In a miniature servo, this layer carries the motor and position sensor below and a gear train above. 30,000 a year.

Datum: top face of the metal sleeve beneath, at the middle of its 23 x 12 mm outline; x toward the output.

- Sleeve opening at the output end: 10 mm wide, ending at x = 10.5, corners bevelled 2.8.
- Motor, x = -5.5: can 10 across, 8 over flats facing along x; front face at z = 2.85; nose 3.0 x 0.6; keying hole 1.2 across, 0.6 deep, at y = 3.2.
- Sensor, x = 5.7: body 7.8 wide, one end square; face at z = 2.1; bush 3.0 x 1.5.
- Gear pin 1.21 across, x = 0, from z = 1.4 up.
- Lowest gear: on the pin, 9.24 across, underside at 3.9.
- Second gear: x = 5.7, underside at 4.85; pushes down with 100 N.
- Top case rests at z = 4.3; dowels 1.0 x 1.2 at x = 8.4, y = ±4.75.
- Screws 1.2 at ±10.2, ±4.7.
- Gear backlash is only 0.02 mm.

The deck helps to set every gear centre, yet it is full of pockets, so I mould it in PA6-GF30 and finish only the holes that matter. Moulding scatter could use up 0.02 mm of backlash. The two 3.01 mm bores for nose and bush, the 1.2 mm pin seat and the dowel holes are therefore cored small and reamed in one jig.

Motor and sensor are bonded in pockets with 0.07 mm a side for glue. The pockets copy the can's flats and the sensor's square end, so neither can turn. A small peg enters the motor's keying hole, so the motor can't go in reversed.

The pin's seat is 2.45 mm long and uses the 3.16 mm web between the pockets. Above, the gears stand in a tray 0.65 mm deep.

The 100 N push lands on a collar 5.0 mm across and 0.8 mm wide, 0.05 mm under the second gear. It is cut away toward the lowest gear, which leaves 6.6 mm², or 15 MPa on average. A lip 0.8 mm deep locates the deck in the sleeve.

The model, in CadQuery:

```python
"""Gear deck, finished. For the moulding, set stock to what drill and reamer take off the diameter of the three seats that set the gears' centres and of the dowels' holes."""

from math import cos, radians, tan
import cadquery as cq

LENGTH, WIDTH, CORNER_R = 23.0, 12.0, 1.0
COVER_H, SLEEVE_H, DECK_H = 3.2, 9.8, 4.3
SLEEVE_Z = COVER_H
DECK_Z = SLEEVE_Z + SLEEVE_H
TOP_Z = DECK_Z + DECK_H
DRAFT = 0.6
WALL, INNER_R, ROOM_CORNER = 1.0, 0.3, 2.8  # wall, inside radius, and the bevel that leaves room for a screw in each corner
LIP_T = 0.8
EXTRUSION_PLAY = 0.15
LEAD_IN = 0.3
DOWEL_D, DOWEL_L, DOWEL_X, DOWEL_PITCH = 1.0, 1.2, 8.4, 9.5  # two dowels, size for size in their holes, and the gear pin set the top case on the deck
SCREW_PITCH_X, SCREW_PITCH_Y = 20.4, 9.4
SCREW_HOLE_D = 1.3
MOTOR_PINION, BOTTOM_WHEEL = dict(teeth=10, module=0.2), dict(teeth=45, module=0.2, width=0.6)
CENTRE_PINION, TOP_WHEEL = dict(teeth=14, module=0.2), dict(teeth=43, module=0.2)
PIN_SEAT_D = 1.2
WHEEL_GAP = 0.35
END_PLAY = 0.05
BREAK = 0.1
GLUE_GAP = 0.07
PILOT_PLAY = 0.01


def centres(pinion, wheel):
    return pinion["module"] * (pinion["teeth"] + wheel["teeth"]) / 2


OUTPUT_X = 5.7
PIN_X = OUTPUT_X - centres(CENTRE_PINION, TOP_WHEEL)
MOTOR_X = PIN_X - centres(MOTOR_PINION, BOTTOM_WHEEL)
TRAY_DEPTH = 0.65
THRUST_D = 5.0
THRUST_BACK = 0.8
PIN_SEAT_L = 2.45
PIN_BOSS_D = 3.2
PIN_BOSS_H = 0.2
TRAY_Z = TOP_Z - TRAY_DEPTH
BOTTOM_GEAR_Z = TRAY_Z + PIN_BOSS_H + END_PLAY
CENTRE_GEAR_Z = BOTTOM_GEAR_Z + BOTTOM_WHEEL["width"] + WHEEL_GAP
MOTOR_D = 10.0
MOTOR_FLATS = 8.0
MOTOR_L = 12.0
MOTOR_NOSE_D = 3.0
MOTOR_KEY_D, MOTOR_KEY_H, MOTOR_KEY_Y, MOTOR_KEY_PLAY = 1.2, 0.6, 3.2, 0.06
DECK_CORE_D, DECK_CORE_PITCH = 1.8, 8.2
POT_W = 7.8
POT_BUSH_D = 3.0
POT_BUSH_H = 1.5
POT_Z = TRAY_Z - END_PLAY - POT_BUSH_H
BOARD_Z = 2.8
BOARD_T = 0.8
PAD_T = 0.25
MOTOR_Z = BOARD_Z + BOARD_T + PAD_T + MOTOR_L
SCREWS = [(sx * SCREW_PITCH_X / 2, sy * SCREW_PITCH_Y / 2) for sx in (-1, 1) for sy in (-1, 1)]
DOWELS = [(DOWEL_X, side * DOWEL_PITCH / 2) for side in (-1, 1)]


def room_outline(inset=0.0):
    """The inside of the case, with a bevel past each screw."""
    x, y = LENGTH / 2 - WALL - inset, WIDTH / 2 - WALL - inset
    bevel = ROOM_CORNER - inset * 2 * tan(radians(22.5)) * cos(radians(45))
    points = [
        (x, bevel - y),
        (x, y - bevel),
        (x - bevel, y),
        (bevel - x, y),
        (-x, y - bevel),
        (-x, bevel - y),
        (bevel - x, -y),
        (x - bevel, -y),
    ]
    return cq.Sketch().polygon(points + points[:1]).vertices().fillet(0.5)


def motor_outline(grow=0.0):
    """The flat can, with its flats across the case."""
    return cq.Sketch().circle(MOTOR_D / 2 + grow).rect(MOTOR_FLATS + 2 * grow, 2 * MOTOR_D, mode="i")


def pot_outline(grow=0.0):
    """Round at one end and square at the other, so that it can't turn in its pocket."""
    radius = POT_W / 2 + grow
    return (
        cq.Sketch()
        .segment((0, radius), (-radius, radius))
        .segment((-radius, -radius))
        .segment((0, -radius))
        .arc((radius, 0), (0, radius))
        .assemble()
        .vertices("<X")
        .fillet(0.5)
    )


stock = 0.0
floor = TRAY_Z - DECK_Z
motor_ceiling, pot_ceiling = MOTOR_Z - DECK_Z, POT_Z - DECK_Z

deck = (
    cq.Workplane("XY", origin=(0, 0, DECK_H))
    .placeSketch(cq.Sketch().rect(LENGTH, WIDTH).vertices().fillet(CORNER_R))
    .extrude(-DECK_H, taper=DRAFT)
)

# Lip into the sleeve
lip_end = OUTPUT_X - POT_W / 2 + 0.8
lip = (
    cq.Workplane("XY")
    .placeSketch(room_outline(EXTRUSION_PLAY))
    .extrude(-LIP_T, taper=2)
    .cut(cq.Workplane("XY", origin=(lip_end - LENGTH / 2, 0, 0)).box(LENGTH, WIDTH, 2))
)
deck = deck.union(lip)

# The tray that the gears stand in, with the pin's boss and the dowels' bosses
on_floor = cq.Workplane("XY", origin=(0, 0, floor))
tray = (
    on_floor.placeSketch(room_outline())
    .extrude(TRAY_DEPTH)
    .cut(on_floor.pushPoints(DOWELS).circle(DOWEL_D / 2 + LIP_T).extrude(TRAY_DEPTH))
    .cut(on_floor.pushPoints([(PIN_X, 0)]).circle(PIN_BOSS_D / 2).extrude(PIN_BOSS_H))
)
deck = deck.cut(tray)

# The second gear's push comes down on this collar; it is open toward the lowest gear
collar_h = CENTRE_GEAR_Z - END_PLAY - TRAY_Z
collar = (
    cq.Workplane("XY", origin=(OUTPUT_X, 0, floor))
    .circle(THRUST_D / 2)
    .circle(THRUST_D / 2 - LIP_T)
    .extrude(collar_h)
    .cut(
        cq.Workplane("XY", origin=(OUTPUT_X - THRUST_BACK - THRUST_D / 2, 0, floor))
        .rect(THRUST_D, THRUST_D)
        .extrude(collar_h)
    )
)
deck = deck.union(collar)

# Seats of motor and potentiometer under the deck
at_pot = cq.Workplane("XY", origin=(OUTPUT_X, 0, 0))
pot_room = at_pot.placeSketch(pot_outline(GLUE_GAP)).extrude(pot_ceiling).faces(">Z").edges().fillet(INNER_R)
pot_entry = at_pot.placeSketch(pot_outline(GLUE_GAP)).extrude(-LIP_T, taper=-5)

# The flats clock the motor's tags; this key enters the hole in its face, so that it seats with its plus tag on one side only
key_h = MOTOR_KEY_H - BREAK
key = cq.Solid.makeCone(
    MOTOR_KEY_D / 2 - BREAK,
    (MOTOR_KEY_D - MOTOR_KEY_PLAY) / 2,
    key_h,
    cq.Vector(MOTOR_X, MOTOR_KEY_Y, motor_ceiling - key_h),
)
at_motor = cq.Workplane("XY", origin=(MOTOR_X, 0, 0))
motor_room = (
    at_motor.placeSketch(motor_outline(GLUE_GAP))
    .extrude(motor_ceiling)
    .faces(">Z")
    .edges()
    .fillet(INNER_R)
    .cut(cq.Workplane(obj=key))
)
motor_entry = at_motor.placeSketch(motor_outline(GLUE_GAP + BREAK)).extrude(LEAD_IN, taper=20)

cores = (
    cq.Workplane("XY", origin=(PIN_X, 0, 0))
    .rarray(1, DECK_CORE_PITCH, 1, 2)
    .circle(DECK_CORE_D / 2)
    .extrude(motor_ceiling)
    .faces(">Z")
    .edges()
    .fillet(INNER_R)
)
deck = deck.cut(pot_room).cut(pot_entry).cut(motor_room).cut(motor_entry).cut(cores)

# Holes for screws, motor, potentiometer, dowels and pin
deck = (
    deck.copyWorkplane(cq.Workplane("XY", origin=(0, 0, DECK_H)))
    .pushPoints(SCREWS)
    .hole(SCREW_HOLE_D)
    .pushPoints([(MOTOR_X, 0)])
    .hole(MOTOR_NOSE_D + PILOT_PLAY - stock)
    .pushPoints([(OUTPUT_X, 0)])
    .hole(POT_BUSH_D + PILOT_PLAY - stock)
    .pushPoints(DOWELS)
    .cskHole(DOWEL_D - stock, DOWEL_D + 2 * BREAK, 90, DOWEL_L + LEAD_IN)
    .copyWorkplane(cq.Workplane("XY", origin=(0, 0, floor + PIN_BOSS_H)))
    .pushPoints([(PIN_X, 0)])
    .cskHole(PIN_SEAT_D - stock, PIN_SEAT_D + 2 * BREAK, 90, PIN_SEAT_L)
)

result = deck
```
